- Job: hold the outer ring of a joint's output bearing in the aluminium front cap.
- Datum: the front face of that ring, which spans Ø58 to Ø66. The cap's floor round it lies 0.7 mm behind the datum; the cap's mounting face, which must stay clear, 1.5 mm in front.
- The bearing's width varies, yet its ring must always be gripped.
- The cap has M2.5 threads on Ø73, every 45° from 0°.
- Screw heads in Ø6 counterbores sit on Ø76, every 45° from 12.5°, and must stay reachable.
- A Ø60 ring turns inside, in front of the bearing.
- Loads: 550 N along the axis and a tilting moment of 9.5 N m.
- Needed: 1,500 a year.

The counterbores reach in to Ø70, so a plain disc can't extend out to the threads on Ø73. I make a Ø68.2 ring with eight Ø7.6 ears, one at each thread, blended by 3.3 mm fillets. An ear clears the nearest counterbore by about 1.4 mm.

It is 1.9 mm thick. A recess of Ø66.2, 0.55 mm deep, drops over the bearing, and the lip inside it presses on the outer ring alone. The rest then stands 0.15 mm off the cap's floor, so the screws always pull on the bearing whatever its width. The front stays 0.15 mm under the mounting face, which calls for countersunk heads. The Ø61 bore clears the turning ring by 0.5 mm.

Thrust gives 69 N a screw and the moment up to 65 N more, so the bearing pushes on an ear with up to 134 N. The ring is too slim to hold the ears level: tightening tips them until their outer edges rest on the cap's floor. That edge is 3.8 mm outside the screw and the bearing's rim 3.5 mm inside it, so the screw must pull 134 × 7.3 / 3.8 = 257 N, about 76 MPa in an M2.5.

The ear bends most across its countersunk hole, where its section modulus is about 1.7 mm³. The head presses some 1.3 mm from the screw's axis, which leaves 134 N × 2.2 mm, or about 173 MPa; 6061-T6 yields at 240 MPa. Harder tightening can give the ears a slight set, but the floor stops them after 0.15 mm and they go on pressing. So 6061-T6 will do: turned, the ears milled, then anodised.

The model, in CadQuery:

```python
"""Bearing retainer. Z = 0 is its rear face, 0.55 mm behind the bearing's front face; +Z points to the front."""

from math import hypot
import cadquery as cq

edge = 0.3
seam = 0.15
clearance_of = {2.5: 2.9, 3: 3.4}  # ISO 273 medium holes
countersink_of = {2.5: 5.8, 3: 6.9}  # for ISO 10642 heads, which lie just under the face
barrel_l = 35
rim_count = 8
output_od = 66
front_t = 4.5
step_t = 2
bearing_proud = 0.5
small_screw = 2.5
retainer_d, retainer_bore, retainer_t, retainer_sunk, retainer_play = 68.2, 61, 1.9, 0.15, 0.1
retainer_circle = 73
retainer_ear_d = 7.6
retainer_fillet = 3.3
cap_face_z = barrel_l + front_t
mount_z = cap_face_z + step_t
lock_z = cap_face_z + bearing_proud
retainer_z = mount_z - retainer_sunk - retainer_t


def lobed_plate(d, lobe_circle, lobe_d, radius, t):
    """A disc with round lobes, which blend into it."""
    lobes = (
        cq.Workplane("XY")
        .polarArray(lobe_circle / 2, 0, 360, rim_count)
        .circle(lobe_d / 2)
        .extrude(t)
    )
    return (
        cq.Workplane("XY")
        .circle(d / 2)
        .extrude(t)
        .union(lobes)
        .edges("|Z")
        .filter(lambda e: hypot(e.Center().x, e.Center().y) < d / 2 + 0.1)
        .fillet(radius)
    )


retainer_recess = lock_z - retainer_z
recess_r = output_od / 2 + retainer_play
bore_r = retainer_bore / 2

bore = (
    cq.Workplane("XZ")
    .polyline([
        (0, 0),
        (recess_r + seam, 0),
        (recess_r, seam),
        (recess_r, retainer_recess),
        (bore_r, retainer_recess),
        (bore_r, retainer_t - edge),
        (bore_r + edge, retainer_t),
        (0, retainer_t),
    ])
    .close()
    .revolve(360, (0, 0, 0), (0, 1, 0))
)

retainer = (
    lobed_plate(retainer_d, retainer_circle, retainer_ear_d, retainer_fillet, retainer_t)
    .cut(bore)
    .faces(">Z")
    .workplane(origin=(0, 0, 0))
    .polarArray(retainer_circle / 2, 0, 360, rim_count)
    .cskHole(clearance_of[small_screw], countersink_of[small_screw], 90)
)

result = retainer
```
